Each corner of a triangular platform frame needs a top skin that ties two rail ends to a corner block and gives a cockpit places to bolt on. With x measured outward from the platform's centre along the corner's axis, the two 40 mm square rails have outward normals at ±60° to x, inner faces 240 mm from the centre and ends 300 mm from their own middles, with an M8 screw into the centre of each end; the block stands 3 mm off both rail ends and 3 mm below the rails' top, has a 3.2 x 3.2 mm rebate along each top edge that faces a rail end, and has M8 threads at (405.5, 0), (440.5, 0), (441, ±50) and (405.6, ±62.6). A 3 mm inner sheet meets this part along x = 399 and is joined to it for good, the cockpit can press down with 1.2 kN per corner indoors, and we need 600 a year.

The 3 mm steps at the block's top and at the rail ends suggest one 3 mm sheet folded down into both gaps. I use stainless 304, laser-cut, with two tabs bent down at the rail ends.

Each tab is 36 mm wide and reaches 38 mm below the top, just inside the 40 mm rail. A 9 mm hole lets the rail's end screw through, so that screw clamps block, tab and rail together. The inner bend radius equals the sheet thickness.

The cockpit holes are 8.5 mm, over the block's threads, so the load goes straight into the block and the sheet hardly bends. Two 9 mm holes take the screws that hold the plate itself.

Along the seam a round tongue of 13 mm radius stands 6.5 mm past the edge. It fits a matching recess in the inner sheet and lines the two up for butt welding. It is centred on the first cockpit hole, which keeps metal all round that hole.

CAD program (build123d, mm):

```python
"""Corner plate."""

import math
from collections import namedtuple
from functools import cache
from build123d import *

RAIL, RAIL_LENGTH, RAIL_IN = 40, 600, 240  # profile 40 x 40 with slot 8
RAIL_OUT, RAIL_MID, RAIL_END = RAIL_IN + RAIL, RAIL_IN + RAIL / 2, RAIL_LENGTH / 2
SHEET, BEND_R = 3, 3
BEND = SHEET + BEND_R  # outer radius of a bend
SPARE = 8.5
CORNER_SEAM = 399
CORNER_OUT = 452
CORNER_TONGUE_R = 13
CORNER_SPARES = ((405.5, 0), (440.5, 0), (441, 50))
CORNER_SCREW = (257, 320)  # n: out from the platform's centre, square to a rail; u: along that rail from its middle
CLEAR = {2: 2.4, 3: 3.4, 4: 4.5, 5: 5.5, 6: 6.6, 8: 9, 10: 11, 12: 13.5, 20: 21}
UP = (0, 0, 1)


def turn(point, angle):
    c, s = math.cos(math.radians(angle)), math.sin(math.radians(angle))
    return (point[0] * c - point[1] * s, point[0] * s + point[1] * c)


def mirrored(points):
    """An outline from its half on +y, or holes with their mirror images."""
    return [*points, *((x, -y, *radius) for x, y, *radius in reversed(points) if abs(y) > 1e-6)]


def beside(n, u):
    """In a corner's frame, the point n out and u along on the side that flanks it at +y."""
    return turn((n, -u), 60)


def meets(n, x):
    """Where that flanking line, n out, crosses x."""
    return (x, (n - x / 2) / math.sin(math.radians(60)))


def outline(points):
    """A face through the points; a third number rounds that corner."""
    with BuildSketch() as sketch:
        with BuildLine():
            Polyline([p[:2] for p in points], close=True)
        make_face()
        for x, y, *radius in points:
            if radius:
                fillet(sketch.vertices().sort_by_distance((x, y, 0))[0], radius[0])
    face = sketch.face()
    return face if face.normal_at().Z > 0 else -face


Flange = namedtuple("Flange", "start end leg holes", defaults=((),))


def plain_flange(start, end, depth, holes=(), t=SHEET):
    length = math.dist(start, end)
    return Flange(start, end, [(0, 2 * t), (0, depth), (length, depth), (length, 2 * t)], holes)


def leg_face(flange):
    with BuildSketch() as leg:
        add(outline(flange.leg))
        for along, depth, *size in flange.holes:
            with Locations((along, depth)):
                if len(size) == 1:
                    Circle(size[0] / 2, mode=Mode.SUBTRACT)
                else:
                    RectangleRounded(*size, 1.5, mode=Mode.SUBTRACT)
    return leg.face()


def fold(flanges, t=SHEET):
    """Adds each bend, with an inner radius of one thickness, and its leg."""
    for flange in flanges:
        start, end = Vector(flange.start), Vector(flange.end)
        along = (end - start).normalized()
        out = along.cross(Vector(UP))
        edge = Face(Wire.make_polygon([start, end, end - Vector(0, 0, t), start - Vector(0, 0, t)]))
        revolve(edge, Axis(start - Vector(0, 0, 2 * t), along), 90)
        extrude(Plane(start + out * 2 * t, x_dir=along, z_dir=out * -1) * leg_face(flange), t, dir=out * -1)


def flipped(flange):
    """The same flange on the other side of the x axis."""
    length = math.dist(flange.start, flange.end)
    return Flange((flange.end[0], -flange.end[1]), (flange.start[0], -flange.start[1]), [(length - a, d) for a, d in reversed(flange.leg)], [(length - a, *rest) for a, *rest in flange.holes])


TAB_N = (RAIL_IN + 2, RAIL_OUT - 2)
TAB_U = RAIL_END + BEND
TAB_H = RAIL - 2
CORNER_TAB = plain_flange(beside(TAB_N[1], TAB_U), beside(TAB_N[0], TAB_U), TAB_H, [(TAB_N[1] - RAIL_MID, RAIL / 2, CLEAR[8])])
CORNER_FLANGES = [CORNER_TAB, flipped(CORNER_TAB)]


def corner_face():
    with BuildSketch() as plate:
        add(outline(mirrored([meets(TAB_N[1], CORNER_OUT), CORNER_TAB.start, CORNER_TAB.end, meets(TAB_N[0], CORNER_SEAM)])))
        with Locations(CORNER_SPARES[0]):
            Circle(CORNER_TONGUE_R)
        with Locations(mirrored(CORNER_SPARES)):
            Circle(SPARE / 2, mode=Mode.SUBTRACT)
        with Locations(mirrored([beside(*CORNER_SCREW)])):
            Circle(CLEAR[8] / 2, mode=Mode.SUBTRACT)
    return plate.face()


@cache
def make_corner_plate():
    with BuildPart() as plate:
        extrude(corner_face(), -SHEET)
        fold(CORNER_FLANGES)
    return plate.part


result = make_corner_plate()
```
